An axial pump in a pool-cleaning robot lifts filtered water up a round throat, and its rotor is needed 20,000 times a year. The motor gives 0.27 N m at 2,800 rpm, counterclockwise seen from above, through an upright 8 mm shaft, flattened to 7 mm over its last 12 mm and tapped M4 in its end; taking that end as the datum, the throat is 66.1 mm across 6 mm below it and narrows to 65.6 mm 4 mm above it, and fixed vanes begin 32 mm above. The water is chlorinated and carries silt and a few sand grains of up to 0.5 mm, and the rotor must come off from above with a screwdriver.

Glass-filled polypropylene keeps the blades stiff and doesn't swell in water, so the tip gap stays as moulded. At 63 mm across, the rotor clears the throat by 1.3 mm at the top of its blades and by about 1.6 mm at their middle.

There are three flat blades, 2.2 mm thick and set at 20 degrees. Each falls counterclockwise, the way the shaft turns, and so pushes the water up. That is why BLADE_ANGLE is -20: at +20 every size and gap would be the same, but the blades would push the water down. The tips move at π × 0.063 × 2,800 / 60 = 9.2 m/s, which at that angle allows an axial speed of up to 3.4 m/s there. Each blade covers 96 degrees of the circle. The 24 degrees left between neighbours mean that none overlaps another, so a two-part mould opens straight along the shaft.

The 14 mm hub has a flat in its bore to take the torque. Its closed top, 3 mm thick, rests on the shaft's end, where an M4 screw holds it.

The model, in CadQuery:

```python
"""Impeller. Z points up along the shaft, whose end is at z = 182."""

import math
import cadquery as cq

LEAST_DRAFT = 0.6
SHAFT_D, SHAFT_FLAT = 8, 7
PUMP_FACE = 127
PUMP_SHAFT = 55
IMPELLER_D, IMPELLER_Z, BLADES, BLADE_ANGLE, BLADE_SPAN = 63, 170, 3, -20, 96


def polar(r, degrees, about=(0, 0)):
    return about[0] + r * math.cos(math.radians(degrees)), about[1] + r * math.sin(math.radians(degrees))


def slope(degrees):
    return math.tan(math.radians(degrees))


def flatted(d, flat, start, end, draft=0.0):
    """A round with one flat, toward +X: the hole for a shaft's end."""
    high = abs(end - start)
    grow = -high * slope(draft)
    direction = cq.Vector(0, 0, math.copysign(1, end - start))
    cone = cq.Solid.makeCone(d / 2, d / 2 + grow, high, cq.Vector(0, 0, start), direction)
    side = (
        cq.Workplane("XZ")
        .polyline([(-d, start), (flat - d / 2, start), (flat - d / 2 + grow, end), (-d, end)])
        .close()
        .extrude(d, both=True)
    )
    return cq.Workplane(obj=cone).intersect(side)


IMPELLER_HUB, IMPELLER_TOP = 14, PUMP_FACE + PUMP_SHAFT + 3

r = IMPELLER_D / 2
sector = (
    cq.Workplane("XY", origin=(0, 0, IMPELLER_Z - 20))
    .moveTo(0, 0)
    .lineTo(*polar(r, -BLADE_SPAN / 2))
    .threePointArc((r, 0), polar(r, BLADE_SPAN / 2))
    .close()
    .extrude(50)
)

# The first blade lies along +X and falls counterclockwise, the way the shaft turns, to lift the water.
blade = (
    cq.Workplane("XY")
    .box(60, 120, 2.2, centered=(False, True, True))
    .rotate((0, 0, 0), (1, 0, 0), BLADE_ANGLE)
    .translate((0, 0, IMPELLER_Z + 6))
    .intersect(sector)
)

impeller = (
    cq.Workplane("XZ")
    .polyline([
        (0, IMPELLER_Z),
        (IMPELLER_HUB / 2 - 0.1, IMPELLER_Z),
        (IMPELLER_HUB / 2, IMPELLER_Z + 6),
        (IMPELLER_HUB / 2 - 0.15, IMPELLER_TOP),
        (0, IMPELLER_TOP),
    ])
    .close()
    .revolve(360, (0, 0, 0), (0, 1, 0))
    .faces(">Z")
    .edges()
    .fillet(1)
)
for k in range(BLADES):
    impeller = impeller.union(blade.rotate((0, 0, 0), (0, 0, 1), 360 * k / BLADES))

bore = cq.Workplane("XY", origin=(0, 0, IMPELLER_Z)).circle(4.3 / 2).extrude(IMPELLER_TOP - IMPELLER_Z)
impeller = impeller.cut(
    flatted(SHAFT_D + 0.02, SHAFT_FLAT + 0.02, PUMP_FACE + PUMP_SHAFT, IMPELLER_Z, -LEAST_DRAFT)
).cut(bore)

result = impeller
```
